On a cutting table, this arm holds the torch beside the ram that lifts it. Datum: ram axis, x toward the torch.

- Ram: 25 mm, hard and smooth, with 18 mm of free length at its end.
- Torch: 20 to 38 mm, up to 10 kg, parallel to the ram. It may reach up past the lifter's body, whose front lies at x = 37.
- A separate strap presses the torch on from the far side, with four M5 screws 40 mm long and threaded to the head, 46 mm apart across and 22 mm apart along the torch. With the thinnest torch their tips reach 32 mm behind the face they enter.
- Height and angle on the ram must be adjustable with one key.
- Surroundings: heat, spatter and metal dust.
- 800 arms a year.

A 90° vee centres every torch in the range. A 38 mm torch sits 100 mm from the ram's axis. A 20 mm torch comes closest to the body, and its near side passes with 41 mm to spare.

The arm is milled from 6061-T6. It is 16 mm thick, to fit the ram's 18 mm, but the torch's seat is 36 mm high so that the torch can't rock. The vee's root keeps the cutter's 7.5 mm radius.

The ram's bore is 25.02 mm. A 5 mm slit runs through it to a 10 mm relief hole, so one M5 screw at the tail closes both jaws. On the ram's 18 mm the arm can shift only 2 mm, so the torch's height is set by sliding it in the vee; the strap's screws take the same 4 mm key.

The strap's screws enter the 20 mm seat. Behind it the arm narrows to 36 mm over 15 mm of length, which gives their tips room.

Bending is at most 98 N × 100 mm = 9.8 N m, at the ram's bore. On the 21 × 16 mm left beside it that is 11 MPa.

The model, in CadQuery:

```python
"""Clamp arm."""

import cadquery as cq

CLEAR = {2.5: 2.9, 3: 3.4, 4: 4.5, 5: 5.5}
LEAD_IN = 0.5
SLIP = 0.02  # a reamed or bored seat over its shaft
CLAMP_M = 5
LMK25 = dict(d=25, outside=40, length=59, round=62, square=50, flange=8, pcd=51, screw=5, ball=4, rows=6)
RAM_D = LMK25["d"]
ARM_TAIL, ARM_REACH, ARM_W, ARM_T = 24, 90, 46, 16
SEAT_W, SEAT_L, SEAT_H, NECK_W, NECK_L, VEE_W = 55, 20, 36, 36, 15, 33
VEE_R = 7.5  # the root of the 90 degree vee keeps the cutter's radius
ARM_SLIT, ARM_RELIEF_X, ARM_RELIEF_D = 5, 28, 10
ARM_SCREW_X, ARM_CBORE, ARM_CBORE_DEPTH = -17.5, 9.5, 6
STRAP_SCREW_Y = 23
STRAP_SCREW_Z = (7, 29)


def lead_in(d, z, way):
    """A cone that opens a bore at the face at z, where way points out of the metal."""
    return cq.Workplane(
        obj=cq.Solid.makeCone(d / 2 + LEAD_IN, d / 2, LEAD_IN, pnt=cq.Vector(0, 0, z), dir=cq.Vector(0, 0, -way))
    )


ARM_HALF = [(-ARM_TAIL, -ARM_W / 2), (ARM_REACH - SEAT_L, -ARM_W / 2), (ARM_REACH - SEAT_L, -SEAT_W / 2), (ARM_REACH, -SEAT_W / 2), (ARM_REACH, -VEE_W / 2)]
ARM_OUTLINE = [*ARM_HALF, (ARM_REACH - VEE_W / 2, 0), *[(x, -y) for x, y in reversed(ARM_HALF)]]
STRAP_SCREWS = [(y, z) for y in (-STRAP_SCREW_Y, STRAP_SCREW_Y) for z in STRAP_SCREW_Z]

arm = (
    cq.Workplane("XY")
    .polyline(ARM_OUTLINE)
    .close()
    .extrude(SEAT_H)
    .edges(cq.selectors.NearestToPointSelector((ARM_REACH - VEE_W / 2, 0, SEAT_H / 2)))
    .fillet(VEE_R)
    .pushPoints([(ARM_REACH - SEAT_L - NECK_L / 2, way * (NECK_W + SEAT_L) / 2) for way in (-1, 1)])
    .rect(NECK_L, SEAT_L)  # room for the strap's screws
    .cutBlind(SEAT_H)
    .moveTo(0, 0)
    .circle((RAM_D + SLIP) / 2)
    .cutBlind(SEAT_H)
    .moveTo(ARM_RELIEF_X, 0)
    .circle(ARM_RELIEF_D / 2)
    .cutBlind(SEAT_H)
    .moveTo(-ARM_TAIL, 0)
    .rect(ARM_RELIEF_X + ARM_TAIL, ARM_SLIT, centered=(False, True))
    .cutBlind(SEAT_H)
)

# only the torch's seat keeps the full height
arm = arm.cut(
    cq.Workplane("XY", origin=(-ARM_TAIL, 0, ARM_T))
    .box(ARM_REACH - SEAT_L + ARM_TAIL, SEAT_W, SEAT_H, centered=(False, True, False))
)
arm = arm.cut(lead_in(RAM_D + SLIP, ARM_T, 1)).cut(lead_in(RAM_D + SLIP, 0, -1))

arm = (
    arm.copyWorkplane(cq.Workplane("ZX", origin=(0, ARM_W / 2, 0)))
    .pushPoints([(ARM_T / 2, ARM_SCREW_X)])
    .cboreHole(CLEAR[CLAMP_M], ARM_CBORE, ARM_CBORE_DEPTH, ARM_W / 2)
    .pushPoints([(ARM_T / 2, ARM_SCREW_X)])
    .hole(CLAMP_M, ARM_W)
)
arm = (
    arm.copyWorkplane(cq.Workplane("YZ", origin=(ARM_REACH, 0, 0)))
    .pushPoints(STRAP_SCREWS)
    .hole(CLAMP_M, SEAT_L)
)

result = arm
```
